Each leg of a walking toy must be carried round a small circle by the end of a cam shaft. One design serves both ends, so 200,000 are needed a year.

Measured outward from the shaft's shoulder, on the shaft's axis:

- Shaft end: 1.6 mm across, 2.2 mm long, with a flat 0.4 mm from the axis. The flats at the two ends face opposite ways, and the legs must move half a turn apart.
- Leg: ABS, 1.2 mm thick, from 0.1 to 1.3 mm, with a 4.75 mm eye. It must not slide off.
- Circle: 1.1 mm radius.
- The motor case ends at −0.1 mm; the body's wall stands at 4.6 mm.
- Load: with the spring fully wound and a foot held, 1.5 N mm on the shaft, so 1.4 N on the leg.
- The part is fitted after the leg and has to stay on for life.

The eye gives a 4.6 mm running face, with 0.15 mm of play, set 1.1 mm off the shaft's axis. I put it on the side away from the flat. The bore then comes closest to the rim at the corners of its flat, leaving about 0.65 mm of wall. With the flat elsewhere it would be about 0.4 mm. As the shaft's flats face opposite ways, identical pieces stand half a turn apart by themselves.

A 6 mm flange beyond the running face keeps the leg on, with a gap of 0.1 mm.

The bore is 1.56 mm on a 1.6 mm shaft, a press fit. In case it creeps loose, a 2.8 mm stub on the shaft's axis reaches out to 4.2 mm. The body's wall stops it after 0.4 mm, with most of the flat still engaged.

Acetal slides well on the ABS leg and tolerates the press fit. Injection moulding makes the offset, flange and flat in one shot.

The model, in build123d:

```python
"""Eccentric. The origin lies on the cam shaft's axis. The flange keeps the leg on."""

from build123d import *

LEAD = 0.2
PLAY = 0.1
CASE_X = 5.0
CAM_END_D = 1.6
CAM_FLAT = 0.4
CAM_TIGHT = 0.04
THROW = 1.1
ECCENTRIC_D = 4.6
FLANGE_D = 6.0
FLANGE_T = 0.8
STUB_D, STUB_X = 2.8, 9.3  # it ends just short of the shell, which keeps the eccentric on its flat
LEG_X = CASE_X + 2 * PLAY
LEG_T = 1.2
ECCENTRIC_X = CASE_X + PLAY
ECCENTRIC_L = LEG_X + LEG_T + PLAY + FLANGE_T - ECCENTRIC_X


def turned(profile):
    """A body of revolution about z through the (radius, z) corners of its outside."""
    with BuildPart(mode=Mode.PRIVATE) as part:
        with BuildSketch(Plane.XZ):
            Polygon((0, profile[0][1]), *profile, (0, profile[-1][1]), align=None)
        revolve(axis=Axis.Z)
    return part.part


r, neck = ECCENTRIC_D / 2, ECCENTRIC_L - FLANGE_T
with BuildPart() as part:
    with Locations((0, -THROW)):
        add(turned([(r - PLAY, 0), (r, PLAY), (r, neck), (FLANGE_D / 2, neck), (FLANGE_D / 2, ECCENTRIC_L)]))
    add(turned([(STUB_D / 2, ECCENTRIC_L), (STUB_D / 2 - LEAD, STUB_X - ECCENTRIC_X)]))
    with BuildSketch():
        Circle((CAM_END_D - CAM_TIGHT) / 2)
        with Locations((0, CAM_FLAT + CAM_END_D / 2)):
            Rectangle(CAM_END_D, CAM_END_D, mode=Mode.SUBTRACT)
    extrude(amount=ECCENTRIC_L + 2 * LEAD, mode=Mode.SUBTRACT)

result = part.part
```
